We need the round key that an owner touches on top of a robot vacuum cleaner. It doesn't move: a coil spring under it is the electrode, and senses the finger through the key.

Take the panel's glossy outer face as datum. The panel is 2 mm thick with a straight hole of 14.2 mm, and the key should look flush in it. The spring is 9 mm across and 10 mm long when free, with a rate of 0.25 N/mm. It stands on a circuit board whose upper face is 8.4 mm below the datum, on the hole's axis, and should be squeezed to between 6 and 7.5 mm. Under the panel there is free room to a radius of 10 mm.

Expect dry rooms, finger grease and a hard thumb. There are two per machine, so 100,000 a year.

The finger must be close to the spring, yet the key must not push through or fall out. I mould it in glossy PC-ABS, which insulates and matches a polished panel.

The visible disc is 13.6 mm across, which leaves 0.3 mm all round in the hole. Its top is flush, with a small bevel at the edge. Behind the panel a flange of 16 mm, 1.2 mm thick, bears on the underside. It stops the key from coming out and gives a ring for glue, which takes the thumb's push. The mould's gate sits on this flange, out of sight.

A recess 1.6 mm deep centres the spring, with 0.4 mm of room round it. It leaves 1.6 mm of plastic under the finger. The spring is then 6.8 mm long and presses with 3.2 × 0.25 = 0.8 N, so no air gap opens between them.

The part in CadQuery (millimetres):

```python
"""Touch key. Its axis is z, and it points up; the panel's outer face, the datum, lies at z = 80."""

import cadquery as cq

THIN = 2.0
TOP_Z = 80
SKIN_Z = TOP_Z - THIN
KEY_D = 14
TOUCH_SPRING_D, KEY_SEAT = 9, 78.4


def turned(profile):
    """Revolves a profile of (radius, height) about z."""
    return cq.Workplane("XZ").polyline(profile).close().revolve(360, (0, 0), (0, 1))


key = turned([(0, KEY_SEAT), (TOUCH_SPRING_D / 2 + 0.4, KEY_SEAT), (TOUCH_SPRING_D / 2 + 0.5, SKIN_Z - 1.2), (KEY_D / 2 + 1, SKIN_Z - 1.2), (KEY_D / 2 + 1, SKIN_Z),
              (KEY_D / 2 - 0.2, SKIN_Z), (KEY_D / 2 - 0.25, TOP_Z - 0.4), (KEY_D / 2 - 0.7, TOP_Z), (0, TOP_Z)])

result = key
```
